The plate closes a small gear case in a toy car and carries its motor. Origin on the wheel axle: x along the car, y up, z outward from the car's middle, mm.

- Case: open rim at z 10.6, x -9.8 to 12.5, y -6.15 to 11.65, wall 1.05, with bosses for 1.7 mm screws at (-7.1, -3.3) and (10.6, 9.7).
- Axle: 2.0 steel, inner end at z 8.5. It needs its inner bearing here, for 0.6 N.
- Two 1.0 gear pins stand in the case and need their free ends held: (-3.20, 5.43), tip at z 10.4, gear from 13.1; and (3.10, 5.54), tip at 9.4, gear from 11.0. Under 2 N each.
- Motor: 10.0 across, front face at z 9.5, axis (8.20, 1.84). A 4 mm wide terminal block on top begins 2 behind the face. Its 4.4 pinion passes through.
- Closed by hand, 60,000 times a year.

Acetal can serve as bearing, pin seat and motor clamp at once, so the plate is a single moulding without bushes. It is 1.1 mm thick and has the case's outline, except at the motor's socket, which stands out 1.7 mm beyond it, to x 14.2.

The axle runs in a 2.12 mm bore, 2.1 mm long. The motor is pressed into a socket 9.9 mm across and 3 mm deep; a slot for the terminal block keeps it from turning, and a 4.8 mm hole lets the pinion through.

Closing by hand means finding two thin pins blind. Three ribs, 3.2 mm tall, enter the case first and square the plate. The pins reach their seats only 2.6 and 1.5 mm from home, and each seat opens in a cone 1.75 mm wide. Below that the seats are 1.05 mm across, an easy fit, with 0.2 mm left beyond the pin's tip. Their bosses stop 0.1 mm short of the gears.

Two 1.9 mm holes take the screws.

CAD program (build123d, mm):

```python
"""Motor plate."""

from math import cos, radians, sin
from build123d import *

DRAFT = 1
PLAY = 0.1  # a side, between mouldings that only locate each other
TYRE_D = 17.5
AXLE_Z = TYRE_D / 2
CHASSIS_WALL = 1.1
BEARING_D = 2.12
CLEAR_D = 1.9
CLEARANCE = 1.5
FLOOR_Z = CLEARANCE + CHASSIS_WALL
COVER_Z = 20.4
MODULE = 0.3
PINION = 12
WHEEL = 30
CENTRES = MODULE * (PINION + WHEEL) / 2
MESH_ANGLES = (120.5, 1, -36)  # axle to second gear, second to first gear, first gear to motor
FACE, WHEEL_GAP = 1.5, 0.6  # half of the gap between neighbouring wheels is left with all end play taken up
LEVEL = FACE + WHEEL_GAP
PIN_L = 8
PIN_BOSS_D = 2.6
PIN_SEAT_D = 1.05
PIN_CONE = 0.35
CASE_OUT, CASE_IN, CASE_WALL, CASE_SIDE = 19.1, 10.6, 1.1, 1.05
CASE_BACK, CASE_AHEAD = -9.8, 12.5
CASE_SCREWS = [(-7.1, -3.3), (10.6, 9.7)]
FIRST_LEVEL, PLATE_OUT, AXLE_START = CASE_IN + 0.4, CASE_IN - CASE_WALL, 8.5
MOTOR_D = 10
SOCKET_H = 3
SOCKET_GRIP = 0.1
TERMINAL_W = 4


def polar(origin, length, angle):
    return origin[0] + length * cos(radians(angle)), origin[1] + length * sin(radians(angle))


SECOND_AT = polar((0, 0), CENTRES, MESH_ANGLES[0])
FIRST_AT = polar(SECOND_AT, CENTRES, MESH_ANGLES[1])
MOTOR_AT = polar(FIRST_AT, CENTRES, MESH_ANGLES[2])


def level(z):
    return Plane.XY.offset(z)


def patch(plane, u0, u1, v0, v1, radius=0):
    """A rectangle on a plane, given by its edges."""
    with BuildSketch(plane) as sketch:
        with Locations(((u0 + u1) / 2, (v0 + v1) / 2)):
            Rectangle(abs(u1 - u0), abs(v1 - v0))
        if radius:
            fillet(sketch.vertices(), radius)
    return sketch.sketch


def discs(plane, places, d):
    with BuildSketch(plane) as sketch:
        with Locations(*places):
            Circle(d / 2)
    return sketch.sketch


def profile(plane, *steps):
    """A closed outline. A step is a corner, or a pair (through, end) for an arc."""
    with BuildSketch(plane) as sketch:
        with BuildLine():
            here = steps[0]
            for step in (*steps[1:], steps[0]):
                if isinstance(step[0], tuple):
                    ThreePointArc(here, *step)
                    here = step[1]
                elif step != here:
                    Line(here, step)
                    here = step
        make_face()
    return sketch.sketch


def cones(places, z0, z1, d0, d1):
    """Drafted bosses or core pins, d0 across at z0 and d1 at z1."""
    with BuildPart() as part:
        with Locations(*[(x, y, z0) for x, y in places]):
            Cone(d0 / 2, d1 / 2, z1 - z0, align=(Align.CENTER, Align.CENTER, Align.MIN))
    return part.part


def bore(d, z0, z1, lead=0.2):
    """A through bore with a lead-in at both ends."""
    with BuildPart() as part:
        revolve(profile(Plane.XZ, (0, z0), (d / 2 + lead, z0), (d / 2, z0 + lead), (d / 2, z1 - lead), (d / 2 + lead, z1), (0, z1)), Axis.Z)
    return part.part


SECOND_LEVEL = FIRST_LEVEL + LEVEL
CASE_FLOOR = CASE_OUT - CASE_WALL
GEAR_PINS = [(SECOND_AT, SECOND_LEVEL, CASE_FLOOR + 0.4), (FIRST_AT, FIRST_LEVEL, CASE_FLOOR - 0.6)]  # place, its gear's level, and its end in the case


def case_outline(z, inset=0):
    with BuildSketch(level(z)) as outline:
        with Locations((CASE_BACK + inset, FLOOR_Z - AXLE_Z + inset)):
            Rectangle(CASE_AHEAD - CASE_BACK - 2 * inset, COVER_Z - FLOOR_Z - 2 * inset, align=Align.MIN)
        for (u, w), radius in (((-1, -1), 2.7), ((1, -1), 5), ((1, 1), 1.9), ((-1, 1), 5)):
            fillet(max(outline.vertices(), key=lambda corner: u * corner.X + w * corner.Y), radius - inset)
    return outline.sketch


low, high, side = FLOOR_Z - AXLE_Z, COVER_Z - AXLE_Z, CASE_SIDE + PLAY / 2
mouth = PLATE_OUT - SOCKET_H
with BuildPart() as plate:
    extrude(case_outline(PLATE_OUT), CASE_WALL)
    extrude(discs(level(mouth), [MOTOR_AT], MOTOR_D + 2), SOCKET_H + CASE_WALL)
    extrude(discs(level(AXLE_START), [(0, 0)], 5.2), PLATE_OUT - AXLE_START)
    for at, gear_level, pin_end in GEAR_PINS:
        floor, top = pin_end - PIN_L - 2 * PLAY, gear_level - PLAY
        extrude(discs(level(floor - 0.9), [at], PIN_BOSS_D), top - floor + 0.9)
        extrude(discs(level(floor), [at], PIN_SEAT_D), top - floor, mode=Mode.SUBTRACT)
        add(cones([at], top - 1.5 * PIN_CONE, top, PIN_SEAT_D, PIN_SEAT_D + 2 * PIN_CONE), mode=Mode.SUBTRACT)
    # Ribs locate the plate in the case, clear of all teeth; three are tall, and enter before the pins do
    extrude(patch(level(CASE_IN), -4.6, -2.4, high - side - 1, high - side), 0.9)
    for rib in ((-3, 4, low + side, low + side + 1.1), (CASE_BACK + side, CASE_BACK + side + 1.1, -1, 1.2), (CASE_AHEAD - side - 1.1, CASE_AHEAD - side, 5.2, 7.4)):
        extrude(patch(level(CASE_IN), *rib), 3.2, taper=DRAFT)
    chamfer(plate.edges().group_by(Axis.Z)[-1], 0.3)
    extrude(discs(level(mouth), [MOTOR_AT], MOTOR_D - SOCKET_GRIP), SOCKET_H, mode=Mode.SUBTRACT)
    extrude(discs(level(mouth), [MOTOR_AT], MOTOR_D + 0.5), 0.3, taper=45, mode=Mode.SUBTRACT)
    key = TERMINAL_W / 2 + PLAY / 2  # the motor's terminal block keys it
    extrude(patch(level(mouth), MOTOR_AT[0] - key, MOTOR_AT[0] + key, MOTOR_AT[1], MOTOR_AT[1] + 7), SOCKET_H, mode=Mode.SUBTRACT)
    extrude(discs(level(PLATE_OUT), [MOTOR_AT], 4.8), CASE_WALL, mode=Mode.SUBTRACT)
    extrude(discs(level(PLATE_OUT), CASE_SCREWS, CLEAR_D), CASE_WALL, mode=Mode.SUBTRACT)
    add(bore(BEARING_D, AXLE_START, CASE_IN, 0.3), mode=Mode.SUBTRACT)

result = plate.part
```
